- Guides a cable harness that rolls inside a robot's base. The harness is a 31 mm braided polyamide sleeve at 137 mm radius, and its bend springs outward.
- Angles run anticlockwise from the front, heights from the floor.
- Clips hold the harness at −134°, −116° and −102°; a fitter reaches them from the side. The bend's outside travels as far as +128°.
- The base offers a milled seat of 162 mm radius, from height 31 to 46 mm and from −136° to +137°.
- M5 screw tips reach in to 159.6 mm radius at 0° and ±84°, height 37 mm. Two more, at ±140°, reach 157.7 mm.
- A turning liner with a 158.95 mm inside radius begins at height 200 mm.
- Dry, some dust; 300 needed yearly.

A braided sleeve that rubs at every turn needs a smooth wall without joints, so this is one strip of 3 mm PET, laser-cut and bent hot over a form. No mould is needed.

Its outside radius is 161.95 mm, which leaves 0.05 mm for adhesive in the seat. The inside comes to 158.95 mm, level with the turning liner above, so the harness meets no step in radius. The strip stands from 31 to 198 mm and stays 2 mm below that liner.

It spans 232°, from −96° to +136°. The start leaves all three clips open to the side. The end lies beyond the bend's furthest reach and short of the screw at +140°.

Three 6 mm holes take the M5 screw tips. These end 0.65 mm short of the inner face, so the sleeve can't catch on them.

The part in OpenSCAD (millimetres):

```openscad
// Drum liner.

$fn = 96;

BOND = 0.05;
eps = 0.01;

CLIP_ANGLES = [226, 244, 258];
LINER_R = 162;  // outside radius
LINER_THICK = 3;
DRUM_LINER_Z = [31, 198];
DRUM_LINER_HALF = 116;  // the base's liner leaves the clips open
DRUM_LINER_MIDDLE = CLIP_ANGLES[len(CLIP_ANGLES) - 1] + 6 + DRUM_LINER_HALF;
DRUM_R = 171;
DRUM_SCREW_Z = 37;
DRUM_LAP = 84;

LINER_BORE = LINER_R - BOND - LINER_THICK;
LINER_HOLES = [0, DRUM_LAP, -DRUM_LAP];  // the tips of the drum's screws stand in these holes
LINER_HOLE_D = 6;

// A rolled sheet about Z that reaches that angle to each side of the middle.
module shell(inner, thick, low, high, middle, half) {
    rotate([0, 0, middle - half])
        rotate_extrude(angle = 2 * half, $fn = 360)
            translate([inner, low])
                square([thick, high - low]);
}

// A rod that points away from Z, between two distances from it.
module rod(angle, z, d, low, high) {
    rotate([0, 0, angle])
        translate([low, 0, z])
            rotate([0, 90, 0])
                cylinder(d = d, h = high - low);
}

difference() {
    shell(LINER_BORE, LINER_THICK, DRUM_LINER_Z[0], DRUM_LINER_Z[1], DRUM_LINER_MIDDLE, DRUM_LINER_HALF);
    for (angle = LINER_HOLES)
        rod(angle, DRUM_SCREW_Z, LINER_HOLE_D, LINER_BORE - 2, DRUM_R);
}
```
